An 80 W suction fan in a floor robot blows out of its end face, 45 mm across, into the body, and the air then turns aside to slots in the robot's flank; a sound absorber is wanted on that path. Seen from the fan's axis, the body's floor is 25.3 mm below and its cover 26.8 mm above, a wheel housing stands 8 mm to one side and a gearbox mounting 27 mm to the other, toward the slots. On that side a small gearmotor also lies, from 0 to 10 mm above the level of the axis; it comes within 22 mm of the axis and reaches 13.5 mm past the fan's end. Keep at least 10 mm in front of the fan's end free for the air, expect fine dust and some damp, and plan for 60,000 a year.

Foam absorbs the fan's hiss, weighs almost nothing and can be cut from the roll, so this is a plain block 18 × 44 × 8 mm with 2 mm corners.

It stands on the floor, 13 mm from the fan's end, on the side toward the slots. Its 18 mm width reaches from 3 to 21 mm off the fan's axis, so part of the air strikes its face and the rest passes round it. Both sides stay open, with 11 mm to the wheel housing and 6 mm to the gearbox mounting. The gearmotor's end comes closer, to 3 mm from the block's near edge, but the air can pass over and under it.

At 44 mm it is nearly as high as the fan's end and leaves 8 mm under the cover, so the cover never crushes it. A thickness of 8 mm lets it stand upright on its glued foot. How much noise it takes away has to be measured.

The model, in build123d:

```python
"""Muffler, drawn lying flat. In the robot x runs toward the slots, y up from the floor and z away from the fan."""

from build123d import *

DRAFT = 0.5


def rect(x0, x1, y0, y1, r=0):
    with BuildSketch() as sketch:
        with Locations(((x0 + x1) / 2, (y0 + y1) / 2)):
            RectangleRounded(abs(x1 - x0), abs(y1 - y0), r) if r else Rectangle(abs(x1 - x0), abs(y1 - y0))
    return sketch.sketch


def edges_at(shape, z):
    return shape.edges().filter_by(lambda edge: all(abs((edge @ t).Z - z) < 1e-4 for t in (0, 0.5, 1)))


def prisms(outlines, z0, z1, draft=0, on=Plane.XY, root=0, tip=0):
    """Solids of the outlines from z0 to z1; they narrow on the way by the draft. root and tip: the radii of fillets round each end."""
    solids = []
    for face in [f for o in (outlines if isinstance(outlines, list) else [outlines]) for f in o.faces()]:
        solid = Solid.extrude(Pos(0, 0, z0) * face, (0, 0, z1 - z0))
        if draft:
            sides = [f for f in solid.faces() if abs(f.normal_at().Z) < 0.01]
            solid = solid.draft(sides, Plane((0, 0, z0), z_dir=(0, 0, z1 - z0)), draft)
        if tip:
            solid = solid.fillet(tip, edges_at(solid, z1))
        if root:
            around = solid.bounding_box()
            ground = Solid.extrude(Face.make_rect(2 * around.diagonal, 2 * around.diagonal, Plane((around.center().X, around.center().Y, z0))), (0, 0, z0 - z1))
            standing = solid + ground
            solid = (standing.fillet(root, edges_at(standing, z0) - ground.edges()) - ground).solid()
        solids.append(on * solid)
    return solids


def pad(outlines, z0, z1, draft=DRAFT, on=Plane.XY, **fillets):
    """Extrudes from the root at z0 to the free end at z1."""
    add(prisms(outlines, z0, z1, draft, on, **fillets))


def plate(outlines, z0, z1, on=Plane.XY):
    pad(outlines, z0, z1, 0, on)


shape = rect(0, 18, 0, 44, 2)
thick = 8

with BuildPart() as part:
    plate(shape, 0, thick)

result = part.part
```
